The play between a pinion and a large gear wheel has to be taken out at assembly by shifting the pinion's shaft, at least 0.2 mm either way along the line of centres, and must then stay as set. At each end the shaft runs in a roller bearing, 52 mm outside and 15 mm wide, and around each bearing is a plain 68 mm bore: one in the gear case's floor, 15 mm deep, the other in its cover, 15.2 mm deep. Both open inward, and once the shaft is in, a gear wheel on the shaft itself covers the first. This piece fills the space between bearing and bore. It carries up to 15 kN at peak torque, in gear oil. With two in each gearbox, 800 are wanted a year.

A ring whose bore lies off centre shifts the shaft when it is turned, and needs no more room than the ring itself. I make it from C45 tube: the outside is turned, and the bearing's seat is bored 0.3 mm off centre on the mill. Set with the throw across the line of centres, it moves the shaft nearly 0.3 mm either way. It can't be reached once the gears are in and the cover is on, so the play is measured in a trial fit with both bushes dry. The large wheel is shrunk on its own shaft in the end and would be hard to draw off inside the case, so for the trial it goes on a dummy shaft, in the same bearings, on which it slides. Then pinion shaft and large wheel come out again, and both bushes are turned to the same angle (clockwise in the case is anticlockwise in the open cover) and bonded.

The outside is 67.96 mm, so it turns by hand in the 68 mm bore and leaves a film for retaining compound. That is enough to hold it: 15 kN on a 0.3 mm throw tries to turn it with only 4.5 Nm. The bearing is pressed into 51.976 mm. The wall comes to about 8 mm, which has room for two 3 mm holes, 60 mm apart, for a pin spanner. The length of 15 mm matches the bearing and fits both bores.

A line across the wall, 0.5 mm wide and 0.3 mm deep, shows which way the throw points. Without it the ring looks the same either way round, and two bushes set opposite ways would put the shaft's ends 0.6 mm out of line. It lies where the wall is thinnest (7.7 mm), and is cut on both faces, so that it shows whichever face looks inward. Case and cover each need a line to set it against, which I ask of their designers: 5 mm long, outward from the bore's rim, at right angles to the line of centres and on the same side of it in both. Each bush is then turned until its line stands equally far from the one beside it.

The model, in build123d:

```python
"""Eccentric bush."""

import math
from build123d import *

O = (0, 0)


def polar(radius, angle, centre=O):
    return centre[0] + radius * math.cos(math.radians(angle)), centre[1] + radius * math.sin(math.radians(angle))


def grid(du, dv, centre=O):
    return sorted({(centre[0] + a * du / 2, centre[1] + b * dv / 2) for a in (-1, 1) for b in (-1, 1)})


BUSH_D = 68
BUSH_THROW = 0.3
BUSH_HOLES = grid(0, 60)
BUSH_LINE = (0.5, 0.3)  # width and depth
SMALL_BEARING = (25, 52, 15)


def housed(b):
    """The middle of N7 on a bearing's outside."""
    return round(b[1] - (0.024 if b[1] < 80 else 0.03), 3)


def point(axis, spot, level):
    u, v = spot
    return Vector({"X": (level, u, v), "Y": (u, level, v), "Z": (u, v, level)}[axis])


def seat(axis, spot=O, level=0, way=1, turn=0):
    """A place whose z runs along the axis (way -1: against it), and whose x is turned by that angle."""
    return Plane(point(axis, spot, level), point(axis, polar(1, turn), 0), point(axis, O, math.copysign(1, way))).location


def outline(corners):
    """A polygon with sharp, rounded or chamfered corners."""
    ends = []
    for before, corner, after in zip([corners[-1], *corners], corners, [*corners[1:], corners[0]]):
        p, size = Vector(corner[:2]), corner[2] if len(corner) > 2 else 0
        a, b = (Vector(before[:2]) - p).normalized(), (Vector(after[:2]) - p).normalized()
        half = math.radians(a.get_angle(b)) / 2
        back = size / math.tan(half) if size > 0 else -size
        ends.append((p + a * back, p + (a + b).normalized() * (size / math.sin(half) - size) if size > 0 else None, p + b * back))
    with BuildSketch() as sketch:
        with BuildLine():
            for (start, middle, end), following in zip(ends, [*ends[1:], ends[0]]):
                if middle is not None:
                    ThreePointArc(start, middle, end)
                elif start != end:
                    Line(start, end)
                if end != following[0]:
                    Line(end, following[0])
        make_face()
    return sketch.sketch


def turned(profile, axis="Z", centre=O, mode=Mode.ADD):
    with BuildPart() as tool:
        revolve((Plane.XZ * outline(profile)).face(), Axis.Z)
    add(seat(axis, centre, turn=7) * tool.part, mode=mode)


def ring(bore_d, d, start, end, edge=0):
    """The profile of a ring with chamfered edges."""
    return [(bore_d / 2, start, -edge), (d / 2, start, -edge), (d / 2, end, -edge), (bore_d / 2, end, -edge)]


def holes(axis, spots, d, start, end):
    with Locations(*[seat(axis, spot, min(start, end)) for spot in spots]):
        Cylinder(d / 2, abs(end - start), align=(Align.CENTER, Align.CENTER, Align.MIN), mode=Mode.SUBTRACT)


def bore(axis, spot, d, mouth, floor, lead=1):
    """A seat with a lead-in chamfer at its mouth."""
    turned([(0, mouth), (d / 2 + lead, mouth), (d / 2, mouth + math.copysign(lead, floor - mouth)), (d / 2, floor), (0, floor)], axis, spot, Mode.SUBTRACT)


ECCENTRIC_BUSH = ring(48, BUSH_D - 0.04, 0, SMALL_BEARING[2], 0.5)

with BuildPart() as bush:
    turned(ECCENTRIC_BUSH)
    bore("Z", (BUSH_THROW, 0), housed(SMALL_BEARING), SMALL_BEARING[2], 0, 0.5)
    holes("Z", BUSH_HOLES, 3, 0, SMALL_BEARING[2])
    # A line across both faces, where the wall is thinnest, shows which way the throw points
    with Locations(*[(BUSH_D / 2, 0, level) for level in (0, SMALL_BEARING[2])]):
        Box(20, BUSH_LINE[0], 2 * BUSH_LINE[1], mode=Mode.SUBTRACT)

result = bush.part
```
